We need the cross shaft that raises a mower's cutting deck. Measure from the machine's middle.

At each end it hangs on a shoulder screw with a 12 mm shoulder and an M10 thread 16 mm long. The screws turn in bushes centred 362 mm out, and the bushes' inner flanges are 353 mm out. Two levers for an actuator are welded on at 262.5 and 293.5 mm each side, and a crank for the deck at 316 mm; their bores will be made to suit you.

Each actuator pushes with up to 1,500 N at 278 mm, on a lever of 112 mm. The bad case is one actuator jammed while the other pushes: 168 N m then runs across the shaft. The deck below throws up wet grass. We build 300 machines a year.

Bright round bar of S355, 25 mm across, does this with almost no machining: it is faced to length and tapped at both ends. It is powder coated after the levers and cranks are welded on.

The jammed case sets the diameter. Torsion gives 168 N m / 3,068 mm3 = 55 MPa. Each actuator also bends the shaft, with 1,500 N x 84 mm = 126 N m, or 82 MPa. Together that is about 125 MPa, roughly a third of the yield strength. The shaft then twists by 1.7 degrees between the actuators.

The length is 705 mm, which leaves 0.5 mm at each bush flange. The M10 threads are 22 mm deep for screws of 16 mm, so the shoulder always seats on the shaft's end before the thread runs out.

CAD program (build123d, mm):

```python
"""Lift shaft."""

from build123d import *

LIFT_SHAFT_D = 25
LIFT_SHAFT_END = 352.5
PITCH = {3: 0.5, 4: 0.7, 5: 0.8, 6: 1, 8: 1.25, 10: 1.5, 12: 1.75}


def turned(profile):
    """A solid of revolution about z from (radius, z) corners."""
    return Solid.revolve(Face(Wire.make_polygon([(r, 0, z) for r, z in profile])), 360, Axis.Z)


def tapped_hole(d, depth):
    """Cutter for a blind thread from z = 0 downward, with its drill's run-out."""
    core, drilled = (d - PITCH[d]) / 2, depth + 3 * PITCH[d]
    return turned([(0, 0), (d / 2, 0), (d / 2, -depth), (core, -depth), (core, -drilled), (0, -drilled - 0.6 * core)])


LIFT_THREAD_DEPTH = 22

with BuildPart() as shaft:
    Cylinder(LIFT_SHAFT_D / 2, 2 * LIFT_SHAFT_END)
    with Locations(Pos(0, 0, LIFT_SHAFT_END), Location((0, 0, -LIFT_SHAFT_END), (180, 0, 0))):
        add(tapped_hole(10, LIFT_THREAD_DEPTH), mode=Mode.SUBTRACT)

result = shaft.part
```
